Where a lift chain runs onto its pulley at the head of a stacker's moving mast, fingers must be kept out from the front. The guard rises with the mast.

Datum: the lower of two M5 threads in the front face of a steel block. The second is 30 mm above it. The block's face reaches 17.5 mm to either side.

- The pulley's axis is 14 mm below the datum and 63 mm behind the face. The pulley is 76 mm across and spans 18.5 to 48.5 mm outward.
- The chain's front strand runs downward, 27 mm behind the face.
- Room: a fixed upright begins 126.5 mm outward, a crossbeam lies 48 mm above, and a fixed tie 142 mm below with the mast down.
- It must withstand a hand leaning on its outer edge with 200 N.
- 200 stackers a year, indoors.

A flat plate does this: everything to be covered lies behind one plane, and the block already offers two threads. I laser-cut it from 3 mm S235 and powder-coat it.

It is 139 wide and 142 high. Outward it stops 2 short of the fixed upright. It ends 3 below the crossbeam and 97 below the datum, well under the pulley, and still clears the fixed tie by 45.

The plate hangs out 107 beyond the block. A push of 200 N at its edge gives 200 x 107 / 213 mm³ = 100 MPa, so it needs no folded edge. Corners are rounded to 5. Two 5.5 holes take the block's screws; there are two more near the outer edge.

Each stacker takes two of these plates. A second lift chain runs over the same kind of pulley on the other side of the mast, and with one plate fingers could still get in there from the front. The block on that side has the same two threads and the same room round it, so the second plate is cut alike and screwed on turned over, left for right. Both are fitted before the stacker is used, which makes 400 plates a year for 200 stackers.

CAD program (CadQuery, mm):

```python
"""Guard plate, two to a stacker: the second is turned over, left for right, on the other side of the mast.
x runs rearward, y outward from the stacker's middle and z up from the floor.
The back, which lies on the block, is at x = 3; the brief's datum is at (3, 164.5, 1562)."""

import cadquery as cq

CLEAR = {3: 3.4, 4: 4.5, 5: 5.5, 6: 6.6, 8: 9, 10: 11, 12: 13.5, 16: 17.5}  # ISO 273, medium
CHANNEL_T = 12
OUTER_Y = 329
MAST_ROLLER_W = 26
ROLLER_ROOM = 2
INNER_Y = OUTER_Y - CHANNEL_T - MAST_ROLLER_W - ROLLER_ROOM
INNER_TOP = 1610
BLOCK_Y = 164.5
GUARD_PLATE_SCREWS = (1562, 1592)


plate = (
    cq.Workplane("YZ", origin=(0, 150, 1465))
    .rect(INNER_Y - 150, INNER_TOP - 3 - 1465, centered=False)
    .extrude(3)
    .edges("|X")
    .fillet(5)
)
plate = (
    plate.faces(">X")
    .workplane(origin=(0, 0, 0))
    .pushPoints([(BLOCK_Y, z) for z in GUARD_PLATE_SCREWS] + [(282, 1487), (282, 1584)])
    .hole(CLEAR[5])
)

result = plate
```
